- Job: press a bought LCD forward against its front seal in a handheld tester, evenly and without hard spots.
- Datum: centre of the screen.
- In front: the LCD's flat back, 98.5 x 127 mm.
- Behind: a flat metal carrier, 92 mm wide, parallel to the LCD and 1.0 mm from it once its screws are tight.
- The carrier's screws stand at 36 mm to each side and 66.3 mm up and down, with heads 4.2 mm across.
- A flat cable leaves the LCD's back 40 mm below the centre and passes the carrier through a slot 44 x 8 mm.
- The tester may be dropped from 1 m.
- 4,000 a year.

The gap is 1.0 mm and both faces are hard, so I want something soft that is thicker than the gap. A 1.5 mm foam sheet is squeezed by a third and takes up the tolerances of display and carrier.

The outline is 90 x 120 mm, which stays 1 mm inside the carrier's sides and short of its screw heads. I open the middle with a 74 x 104 mm window. That leaves a ring 8 mm wide, which presses near the LCD's edges and keeps clear of the flat cable, 40 mm below centre.

A steel-rule die cuts outline and window in one stroke. The corners have 3 mm radii, which such a rule bends to easily.

The part in OpenSCAD (millimetres):

```openscad
// Display pad.

$fn = 96;

// thickness, outer [w, h, r], inner [w, h, r]
display_pad = [1.5, [90, 120, 3], [74, 104, 3]];

eps = 0.01;

module flat(w, h, t, r) {
    linear_extrude(t)
        offset(r)
            square([w - 2 * r, h - 2 * r], center = true);
}

module foam(t, outer, inner) {
    difference() {
        flat(outer[0], outer[1], t, outer[2]);
        if (inner)
            translate([0, 0, -eps])
                flat(inner[0], inner[1], t + 2 * eps, inner[2]);
    }
}

foam(display_pad[0], display_pad[1], display_pad[2]);
```
